A pool robot needs a dry housing, open below for a sealed cover, that keeps its electrics dry at 5 m (0.05 MPa) and sheds 30 W to the water; 20,000 a year. From the centre of the cover joint, z up, it hangs under four 10 mm posts at x = ±136.5, y = ±46.5, z = 4.3. A gearmotor (60 mm square flange, 85 mm long, four M4 at ±24) faces -x at x = -125.3, z = 36; a pump motor (64 mm across, but 84 mm over its two brush holders, which stand at 40° to x; 84 mm long, two M4 at x = ±22) faces up at the centre, z = 90. Bonded washers seal these six screws. Both motors have 16 mm spigots, and shafts of 10 and 8 mm that leave through 22 x 7 mm seals with 0.3 mm of lip. A pump duct stands at x, y = ±30, z = 107; a 76 x 64 mm board and a 16 mm cable socket share the +x end, where the cable needs headroom.

The housing must hold its shape under pressure and keep two seals true, so it is moulded in glass-filled PBT, which is stiff and takes up little water. Inside it measures 252 x 72 x 90 mm: the pump motor has at least 3 mm on either side. Over the board the roof drops by 18 mm to make way for the cable.

Walls are 4 mm. A long wall as a clamped plate sees 0.5 x 0.05 x (90/4)2 = 13 MPa, and 2 mm coves ease its corners.

One stepped pin forms each seal's bore together with a 16.18 mm register for the motor's spigot. The shaft can then lie only 0.09 mm off the seal's axis, well within the lip. Two pads without draft seat the gearmotor square.

The groove for the cover's 3 mm O-ring is 2.3 mm deep, a squeeze of 23%. Sixteen screw bosses stand outside it, so their holes are no leak. One slide forms the drive end; the rest opens up and down.

CAD program (FreeCAD, mm):

```python
"""Motor box. The cover joint lies at z = 90 here, so the brief's heights are 90 less."""

import FreeCAD as App
import Part
from FreeCAD import Vector
from math import radians, tan

DRAFT = 1
FINE = 0.6
DRIVE_Z = 126
DUCT_Z = 197
DUCT_SCREW = 30
BOX_X, BOX_Y, BOX_Z, CEILING, LOW_CEILING, STEP_X = 126, 36, 90, 180, 162, 44  # inside sizes
BOX_WALL = 4
BOX_COVE = 2
FLANGE_T = 4.3
FLANGE_X, FLANGE_Y, POST_X, POST_Y = 141.5, 51.5, 136.5, 46.5
GEAR_FACE, GEAR_SCREW, PUMP_SCREW, SEAL_D, SEAL_W, SEAL_X = -125.3, 24, 22, 22, 7, 136.5
REGISTER_D = 16.18
SOCKET_X, SOCKET_Y = 80, 10
BOARD_X = 85
BOARD_Z = 140
BOARD_SCREW = (33, 27)
POST_Z = BOX_Z + FLANGE_T
BOX_TOP, LOW_TOP = CEILING + BOX_WALL, LOW_CEILING + BOX_WALL
POSTS = [(i * POST_X, j * POST_Y) for i in (1, -1) for j in (1, -1)]
COVER_SCREWS = [(i * x, j * y) for x, y in ((21, POST_Y), (63, POST_Y), (105, POST_Y), (POST_X, 35)) for i in (1, -1) for j in (1, -1)]
GEAR_SCREWS = [(i * GEAR_SCREW, DRIVE_Z + j * GEAR_SCREW) for i in (1, -1) for j in (1, -1)]
DUCT_SCREWS = [(i * DUCT_SCREW, j * DUCT_SCREW) for i in (1, -1) for j in (1, -1)]
BOARD_SCREWS = [(i * BOARD_SCREW[0], j * BOARD_SCREW[1]) for i in (1, -1) for j in (1, -1)]
UP, DOWN = Vector(0, 0, 1), Vector(0, 0, -1)
INWARD, OUTWARD = Vector(1, 0, 0), Vector(-1, 0, 0)  # through the gearmotor's wall


def lean(depth, angle=FINE):
    return depth * tan(radians(angle))


def drafted(length, width, radius, z, depth, angle=DRAFT):
    """The oblong, drawn up from z, narrowing by the draft."""
    inset = lean(depth, angle)
    foot = oblong(length, width, radius, z)
    tip = oblong(length - 2 * inset, width - 2 * inset, radius - inset, z + depth)
    return Part.makeLoft([foot, tip], True, True)


def figure(*points):
    """A polygon."""
    corners = [Vector(*point) for point in points]
    return Part.makePolygon(corners + corners[:1])


def rectangle(length, width, x, y, z):
    a, b = length / 2, width / 2
    return figure((x - a, y - b, z), (x + a, y - b, z), (x + a, y + b, z), (x - a, y + b, z))


def oblong(length, width, radius, z):
    x, y = length / 2 - radius, width / 2 - radius
    centres = [(x, y), (-x, y), (-x, -y), (x, -y)]
    arcs = [Part.makeCircle(radius, Vector(cx, cy, z), UP, 90 * i, 90 * i + 90) for i, (cx, cy) in enumerate(centres)]
    edges = []
    for arc, following in zip(arcs, arcs[1:] + arcs[:1]):
        edges += [arc, Part.makeLine(arc.Vertexes[-1].Point, following.Vertexes[0].Point)]
    return Part.Wire(edges)


def taper_pin(diameter, depth, at, way=UP):
    """A drafted pin, or the hole that it leaves, with that diameter at its start."""
    return Part.makeCone(diameter / 2, diameter / 2 - lean(depth), depth, at, way)


def boss(diameter, height, at, way=UP, bore=0, depth=0):
    """A boss that stands on the given point with that diameter at its tip, and its pilot hole."""
    part = Part.makeCone(diameter / 2 + lean(height), diameter / 2, height, at, way)
    if bore:
        tip, back = at + way * height, way * -1
        part = part.cut(taper_pin(bore + 0.1, depth, tip, back))
        part = part.cut(Part.makeCone(bore / 2 + 0.4, bore / 2, 0.4, tip, back))
    return part


def cross_edges(shape, x, z):
    """The edges whose middle lies at that x and z."""
    return [e for e in shape.Edges if abs(e.CenterOfMass.x - x) < 0.01 and abs(e.CenterOfMass.z - z) < 0.01]


def box_body(out):
    """The dry room of the motor box; with out, its outside."""
    top, low, step = CEILING + out, LOW_CEILING + out, STEP_X + out
    body = drafted(2 * (BOX_X + out), 2 * (BOX_Y + out), 6 + out, BOX_Z, top - BOX_Z, FINE)
    y = -(BOX_Y + 10)
    notch = figure((step - 4, y, top), (step, y, low), (BOX_X + 10, y, low), (BOX_X + 10, y, top))
    body = body.cut(Part.Face(notch).extrude(Vector(0, -2 * y, 0)))
    body = body.makeFillet(BOX_COVE + BOX_WALL - out, cross_edges(body, step, low))
    body = body.makeFillet(BOX_COVE + 1 + out, cross_edges(body, step - 4, top))
    rim = [e for e in body.Edges if abs(e.CenterOfMass.z - top) < 0.01 and e.Length > BOX_X]
    return body.makeFillet(BOX_COVE + out, rim)  # runs on all round the top


def seal_outline(out=0.0):
    """The middle line of the cover's O-ring."""
    return oblong(2 * (BOX_X + 4.5 + out), 2 * (BOX_Y + 4.5 + out), 12 + out, BOX_Z)


def seal_pin(at, way):
    """The stepped pin for a motor's seal and spigot."""
    bore = Part.makeCylinder(SEAL_D / 2, SEAL_W, at, way)
    mouth = Part.makeCone(SEAL_D / 2 + 0.5, SEAL_D / 2, 0.6, at, way)
    register = Part.makeCylinder(REGISTER_D / 2, 14, at, way)
    return bore.fuse(mouth).fuse(register)


gear_wall = -(BOX_X + BOX_WALL)
box = box_body(BOX_WALL)
box = box.fuse(drafted(2 * FLANGE_X, 2 * FLANGE_Y, 5, BOX_Z, FLANGE_T)).removeSplitter()
joint = [
    e for e in box.Edges
    if abs(e.CenterOfMass.z - POST_Z) < 0.01
    and abs(e.CenterOfMass.x) < BOX_X + BOX_WALL + 1
    and abs(e.CenterOfMass.y) < BOX_Y + BOX_WALL + 1
]
box = box.makeFillet(BOX_COVE, joint)

outside = [boss(7.2, 15, Vector(x, y, BOX_Z)) for x, y in COVER_SCREWS]
for x, y in COVER_SCREWS:
    if abs(y) == POST_Y:  # gussets stiffen the flange and the long walls
        foot = rectangle(2.6, 7, x, y / POST_Y * (BOX_Y + 4.5), POST_Z - 1)
        tip = rectangle(1.4, 2, x, y / POST_Y * (BOX_Y + 2), LOW_CEILING - 8)
        outside.append(Part.makeLoft([foot, tip], True))
outside.append(boss(SEAL_D + 6, SEAL_X + gear_wall + 2, Vector(gear_wall + 2, 0, DRIVE_Z), OUTWARD))
for y, z in GEAR_SCREWS:
    outside.append(Part.makeCylinder(5, 2, Vector(gear_wall + 2, y, z), OUTWARD))
outside.append(boss(SEAL_D + 6, SEAL_W, Vector(0, 0, BOX_TOP)))
for x, y in DUCT_SCREWS:
    outside.append(boss(6.2, DUCT_Z - BOX_TOP + 1, Vector(x, y, BOX_TOP - 1), UP, 2.4, DUCT_Z - BOX_TOP))
box = box.multiFuse(outside).removeSplitter()
box = box.cut(box_body(0))

inside = []
for way in (1, -1):  # two pads without draft seat the gearmotor square to its seal
    height = 2 * GEAR_SCREW + 12
    inside.append(Part.makeBox(2, 8, height, Vector(GEAR_FACE - 2, way * GEAR_SCREW - 4, DRIVE_Z - height / 2)))
for way in (1, -1):  # these slide in between the posts, and keep the gearmotor's shaft in line
    guide, back = POST_Y - 5.1, POST_Y - 8.5
    outline = figure(
        (1 - FLANGE_X, way * back, POST_Z),
        (1 - FLANGE_X, way * (guide - 1.5), POST_Z),
        (-POST_X - 1, way * guide, POST_Z),
        (5 - BOX_X, way * guide, POST_Z),
        (5 - BOX_X, way * back, POST_Z),
    )
    inside.append(Part.Face(outline).extrude(Vector(0, 0, 3)))
for x, y in BOARD_SCREWS:
    inside.append(boss(6, LOW_CEILING + 1 - BOARD_Z, Vector(BOARD_X + x, y, LOW_CEILING + 1), DOWN, 2.3, LOW_CEILING - BOARD_Z - 1))
box = box.multiFuse(inside).removeSplitter()

# one stepped pin forms each seal's bore and the register for its motor's spigot; motor screws and the cable socket
holes = [seal_pin(Vector(-SEAL_X, 0, DRIVE_Z), INWARD)]
for y, z in GEAR_SCREWS:
    holes.append(Part.makeCylinder(2.2, 14, Vector(gear_wall - 7, y, z), INWARD))
holes.append(seal_pin(Vector(0, 0, BOX_TOP + SEAL_W), DOWN))
for x in (-PUMP_SCREW, PUMP_SCREW):
    holes.append(Part.makeCylinder(2.2, 14, Vector(x, 0, BOX_TOP + SEAL_W), DOWN))
holes.append(Part.makeCylinder(8.15, 10, Vector(SOCKET_X, SOCKET_Y, LOW_TOP - 5)))
# the cover's groove and screws
groove = Part.Face(seal_outline(2)).extrude(Vector(0, 0, 2.3))
holes.append(groove.cut(Part.Face(seal_outline(-2)).extrude(Vector(0, 0, 2.3))))
for x, y in COVER_SCREWS:
    holes.append(taper_pin(3, 13, Vector(x, y, BOX_Z)))
for x, y in POSTS:
    holes.append(Part.makeCylinder(2.3, 12, Vector(x, y, BOX_Z - 6)))
for hole in holes:
    box = box.cut(hole)

result = box.removeSplitter()
Part.show(result)
```
